- Holds a 25 mm glass marble, undrilled, in the hanging string of a wind chime, and carries the pull past it.
- Datum: the marble's centre, with the pull on the vertical axis through it.
- Above: a closed wire eye, 1.4 mm wire, 2.8 mm bore.
- Below: a jump ring, 1.2 mm wire, 5.6 mm bore.
- Pull: up to 16.5 N between the two. Neither neighbour may slip out, and the marble must stay in.
- The glass should show as much as possible, with a copper look round it.
- Indoor or porch air. No heat may be used near the glass.
- 20,000 a year.

The pull has to go round the glass, so a single wire runs from an eye on top to an eye below and coils round the marble on the way. It makes 570°, just over one and a half turns, at an even pitch of about 17 mm, and leaves most of the glass in view.

Spring steel lets the cage be coiled 3% small, spread, and sprung over the marble without heat. It is drawn as it sits on the glass. The wire is 1.4 mm, which passes the 2.8 mm bore above.

Each eye has a bore of 4.2 mm, so the inside bend is 1.5 times the wire. Its end stops about 0.8 mm from the coil, too narrow for the 1.2 mm ring.

At 16.5 N the wire beside the marble is twisted, with a shear stress of up to about 400 MPa (16.5 × 13.2 / 0.539), which soft wire wouldn't stand. I estimate that the widest opening then grows to about 21 mm. A sample must prove it.

The part in CadQuery (millimetres):

```python
"""Large cage."""

from math import cos, radians, sin
import cadquery as cq

PLAY = 0.03
WIRE = 1.4
CAGE_EYE_R, CAGE_EYE_WRAP = 2 * WIRE, 298  # the tightest eye that spring wire takes
LARGE = 25  # marble
CAGE_ARCS = 20
CAGE_WRAP = {LARGE: 570}


def on_marble(d, bearing, latitude):
    """A point of a cage's wire, lying on the glass."""
    r, b, a = (d + WIRE) / 2 + PLAY, radians(bearing), radians(latitude)
    return cq.Vector(r * cos(a) * cos(b), r * cos(a) * sin(b), r * sin(a))


def eye_point(pole, way, up, angle):
    """A point of an eye that leaves a pole along way and curls towards up."""
    a = radians(angle)
    return pole + (way * sin(a) + up * (1 - cos(a))) * CAGE_EYE_R


def cage_path(d):
    """A helix of even pitch from pole to pole, with an eye at each."""
    top = on_marble(d, 0, 90)
    back, up = cq.Vector(-1, 0, 0), cq.Vector(0, 0, 1)
    edges = [
        cq.Edge.makeThreePointArc(
            eye_point(top, back, up, CAGE_EYE_WRAP),
            eye_point(top, back, up, CAGE_EYE_WRAP / 2),
            top,
        )
    ]

    at, way = top, cq.Vector(1, 0, 0)
    latitudes = [90 - 180 * (k + 1) / CAGE_ARCS for k in range(CAGE_ARCS)]
    for a in latitudes:
        point = on_marble(d, CAGE_WRAP[d] * (1 - sin(radians(a))) / 2, a)
        edges.append(cq.Edge.makeTangentArc(at, way, point))
        at, way = point, edges[-1].tangentAt(1)

    down = (way * way.z - cq.Vector(0, 0, 1)).normalized()
    tip = eye_point(at, way, down, CAGE_EYE_WRAP)
    edges.append(cq.Edge.makeTangentArc(at, way, tip))
    return edges


edges = cage_path(LARGE)
path = cq.Wire.assembleEdges(edges)
d = WIRE

result = (
    cq.Workplane(cq.Plane(origin=edges[0].startPoint(), normal=edges[0].tangentAt(0)))
    .circle(d / 2)
    .sweep(path, transition="transformed")
)
```
